The front legs of a field robot are set in height by hand. This part guides a leg's post and joins it to the frame. Heights are from the underside of the frame's sill.

- Post: 35 mm square tube. Its top lies between 5 mm below and 145 mm above the datum.
- Two M8 bolts at -119 and -25 mm enter from the front and clamp the post.
- M5 screws from the leg frame enter the front face at +108 and +150 mm, on the centre line.
- A diagonal stiffener meets the inner side between +171 and +202 mm.
- Gussets join the front and rear faces above the sill.
- With the leg let down, the ground is 650 mm below the datum. There the wheel passes in 513 N fore and aft, or 600 N sideways, with 454 N of wheel load 112 mm outside the sleeve's axis.
- Mud and water.
- Ten a year.

A square post asks for a square guide, and standard 40 mm tube with a 2 mm wall has a 36 mm bore. That leaves 0.5 mm a side, enough to slide with some dirt; the clamp bolts take up the play. Stainless 304 welds to the frame and needs no coat that the post would scrape off.

The tube is 330 mm long, from -132 to +198 mm. It starts 13 mm below the lower bolt and ends where the diagonal stiffener meets it. The side knock gives 600 N × 650 mm = 390 N m at the sill, and the wheel load adds 454 N × 112 mm = 51 N m. If the sleeve took both alone, its section modulus of about 3,500 mm³ would see 126 MPa, against 205 MPa yield.

Only the front wall is drilled: 9 mm for the clamp bolts, and smaller for two M5 threads that are tapped after welding, in line with the sheet in front. A 4 mm slot lies between the clamp holes.

The part in CadQuery (millimetres):

```python
"""Front sleeve. Its lower end is at z = 0, 132 mm below the sill's underside, and its front is toward +Y.

FRONT_SLEEVE_Z, FRONT_CLAMPS_Z and SLEEVE_SLOT_Z are heights from the ground with the leg fully up, where the sill's underside is at 500; RUNGS and SLEEVE_SCREWS give heights from DECK.
"""

import cadquery as cq

M8_CLEAR = 9
DECK = 930
RUNGS = (-116, -219, -322)
SLEEVE = 40
SLEEVE_WALL = 2
POST_X = 250
FRONT_SLEEVE_Z = (368, 698)
FRONT_CLAMPS_Z = (381, 475)
SLEEVE_SLOT_W = 4
SLEEVE_SLOT_Z = (402, 450)
SLEEVE_SCREWS = [(POST_X, RUNGS[2]), (POST_X, -280)]  # the upper one where the leg frame's own diagonal crosses the sleeve


def square_tube(size, wall, z):
    length = z[1] - z[0]
    inner = size - 2 * wall
    bore = (
        cq.Workplane("XY")
        .box(inner, inner, length, centered=(True, True, False))
        .edges("|Z")
        .fillet(wall)
    )
    return (
        cq.Workplane("XY")
        .box(size, size, length, centered=(True, True, False))
        .edges("|Z")
        .fillet(2 * wall)
        .cut(bore)
    )


FRONT_TAPS = [(0, DECK + h - FRONT_SLEEVE_Z[0]) for _, h in SLEEVE_SCREWS]  # M5, tapped through sheet and sleeve after welding
z = FRONT_SLEEVE_Z
clamps = FRONT_CLAMPS_Z
taps = FRONT_TAPS
slot = SLEEVE_SLOT_Z

clamp_holes = (
    cq.Workplane("XZ")
    .pushPoints([(0, c - z[0]) for c in clamps])
    .circle(M8_CLEAR / 2)
    .extrude(-SLEEVE)
)
tap_holes = cq.Workplane("XZ").pushPoints(taps).circle(5 / 2).extrude(-SLEEVE)
slot_cut = (
    cq.Workplane("XZ")
    .center(0, sum(slot) / 2 - z[0])
    .slot2D(slot[1] - slot[0] + SLEEVE_SLOT_W, SLEEVE_SLOT_W, 90)
    .extrude(-SLEEVE)
)

result = (
    square_tube(SLEEVE, SLEEVE_WALL, z)
    .cut(clamp_holes)
    .cut(tap_holes)
    .cut(slot_cut)
)
```
